Design the strut that holds a tank lid's telescopic stay at full length. It turns on a 6 mm pin, our datum, with y along the stay and z toward the lid.

It props a plain steel catch, 5 mm thick. The catch's face runs from y 172.4, z 7 down to its nose at y 170.7, z 1, undercut by 15°. Thrust is up to 670 N. A finger must be able to free it, pulling toward -z once the lid is eased up, which takes the load off and moves the catch 2 mm away from the pin.

Room: 6.5 mm sideways, between the stay's bar and a channel wall. The channel's web is at z -10.3 and ends at y 187.3. As the lid shuts, the catch slides 66 mm toward the pin, with this part held down beneath its nose.

A 2 mm spring wire hooks in at y 35, z 5 and presses toward +z with 0.73 N m. 3,000 a year.

A flat lever of 5 mm S235, laser-cut, fits the 6.5 mm gap. It has a 6.4 mm pin hole in a hub of 9 mm radius.

The tooth is 4 mm high and leans back more steeply than the catch, so its tip alone bears, at y 171.8. The undercut then draws it in under load. Between pin and tooth the strut is at least 9 mm deep. Thrust runs about 4.7 mm off its middle, and compression with bending comes to about 60 MPa.

Past the tooth a 5.5 mm tongue runs out of the channel to a round finger pad, centred at y 209. The tongue meets the web after about 1.7° of swing, which lowers the tip 5 mm, enough to pass the nose.

The upper edge falls from the tooth to z 3 at y 102. When the lid is shut that stretch lies under the nose, where the same swing lowers it only 3 mm.

A 4 mm hole takes the spring hook.

The part in OpenSCAD (millimetres):

```openscad
// Latch. A strut on the guide pin. Its tooth springs in under the catch, and comes out only when the lid is eased up and the tongue is pulled forward.

$fn = 96;
SHEET = 1.2;
TANK_W = 525;
TANK_H = 270;
FLOOR_Z = 610;
TOP = FLOOR_Z + TANK_H;
OPEN = 75;
HINGE_BORE = 4.4;
CURL_R = HINGE_BORE / 2 + SHEET;
HINGE = [0, TANK_W / 2 + 1, TOP + CURL_R];
HAT_H = 15;
HAT_AT = 260;
PIN_HOLE = 6.4;
HUB = 9;
WALL_PIN = [0, 220, 850];
LID_PIN_H = 10;  // a flat head, so that the lid shuts over work 50 high
EAR = 10;
GUIDE_AT = 103;
SLOT_L = 70;
LATCH_T = 5;
TOOTH_H = 4;
TONGUE_W = 5.5;
TONGUE = 30;
TOOTH = [-7.5, -5];
SPRING_WIRE = 2;
SPRING_R = 5;
SPRING_LEG = 35;
SPRING_HOLE = 4;
SPRING_SEAT = SPRING_R - (SPRING_HOLE - SPRING_WIRE) / 2;

// a point on the lid's inner face, y forward from the hinge, z out of the face
function lid(y, z) =
    let (a = 180 - OPEN, h = z - CURL_R)
    HINGE + [0, y * cos(a) - h * sin(a), y * sin(a) + h * cos(a)];

LID_PIN = lid(HAT_AT, HAT_H + LID_PIN_H);
SPAN = LID_PIN - WALL_PIN;
STAY_L = sqrt(SPAN * SPAN - EAR * EAR);

head = STAY_L - GUIDE_AT;
tip = [head, EAR] + TOOTH;
end = head + TONGUE;
edge = tip.y - TOOTH_H;
back = edge - TONGUE_W;

module latch() {
    rotate([90, 0, 90])
        linear_extrude(height = LATCH_T, center = true)
            difference() {
                union() {
                    polygon([
                        [0, -HUB], [tip.x, back], [end, back], [end, edge],
                        [tip.x - TOOTH_H / 2, edge], tip,
                        [tip.x - SLOT_L, edge + TOOTH_H / 2],
                        [SPRING_LEG + HUB, HUB], [0, HUB]
                    ]);
                    translate([end, back])  // finger pad
                        circle(r = TONGUE_W);
                    circle(r = HUB);
                }
                circle(d = PIN_HOLE);
                translate([SPRING_LEG, SPRING_SEAT])
                    circle(d = SPRING_HOLE);
            }
}

latch();
```
